Two of these, closed round a 5.97 mm ground shaft, fix its position along its axis, and the fitter sets that position with a 0.05 mm feeler against the end of a bronze bush 8 mm across. The shaft stands 9 mm out of the bush, and a base plate lies 9.5 mm below its axis. The pair rocks with the shaft through 12 degrees, must hold against a 50 N pull along it without marking the ground surface, and must let go again for service. It is wiped with alcohol; 100 pieces a year cover 50 fixtures.

A set screw would mark the ground shaft and could shift it while being tightened. Two halves squeezed together grip all round and leave the feeler setting alone.

They start as a 303 ring, turned to 17 mm outside and 5 mm wide and reamed to 6 mm. That leaves 1 mm to the base plate and 4 mm of shaft to spare. Each half is milled back 0.25 mm from the centre, so a gap of about 0.5 mm remains when the pair is tight and the screws' force goes into the shaft. The bore's edges are drawn sharp and must be deburred after milling, or they could scratch the ground shaft.

Each half has a 2.2 mm clearance hole on one side and an M2 thread on the other, both 5.3 mm from the axis. One design therefore serves for both halves, the second turned half round the shaft. The holes keep 1.2 mm of metal to the bore. A notch cut flat 4.5 mm above the centre plane seats the head of an M2 × 8 cap screw.

The heads stand out beyond the ring. Their outer corners, 7.2 mm to the side and 6.5 mm up from the centre, reach up to 9.7 mm from the axis, and the base plate is only 9.5 mm away. With the gap level, the lower head clears it by 3 mm, but turned until its outer corner is straight below the axis, it would strike. The fitter therefore clamps the pair with its gap 30° off level, the side with the lower head raised. Rocking 12° either way then keeps the heads over 4 mm clear of the plate, and the ring's 1 mm is the least gap.

CAD program (build123d, mm):

```python
"""Collar half. Along z, crown toward +y."""

from build123d import *

CLEARANCE = {2: 2.2, 2.5: 2.7, 3: 3.4, 4: 4.5}
EDGE = 0.2
SHAFT_D = 6
COLLAR_D = 17
COLLAR_T = 5
COLLAR_GAP = 0.5
COLLAR_SCREW_X, COLLAR_SEAT_Y, NOTCH_X = 5.3, 4.5, 3.2  # M2; the lower screw is set beforehand, the upper one is tightened in place
UP = (Align.CENTER, Align.CENTER, Align.MIN)
REARWARD = Rot(X=-90)


def turned(*steps, bore=0, edge=EDGE):
    """A round piece along z from 0, out of (diameter, length) steps, with the outer edges of both ends broken; the bore's edges stay sharp."""
    with BuildPart() as piece:
        z = 0
        for d, length in steps:
            with Locations((0, 0, z)):
                Cylinder(d / 2, length, align=UP)
            z += length
        rims = piece.edges().filter_by(GeomType.CIRCLE).group_by(Axis.Z)
        chamfer(rims[0] + rims[-1], edge)
        if bore:
            Hole(bore / 2)
    return piece.part


with BuildPart() as half:
    add(turned((COLLAR_D, COLLAR_T), bore=SHAFT_D))
    split(bisect_by=Plane.ZX.offset(COLLAR_GAP / 2))
    with Locations((NOTCH_X, COLLAR_SEAT_Y)):
        Box(COLLAR_D, COLLAR_D, COLLAR_T, align=Align.MIN, mode=Mode.SUBTRACT)
    for x, d in ((COLLAR_SCREW_X, CLEARANCE[2]), (-COLLAR_SCREW_X, 2)):
        with Locations(Pos(x, 0, COLLAR_T / 2) * REARWARD):
            Hole(d / 2)

result = half.part
```
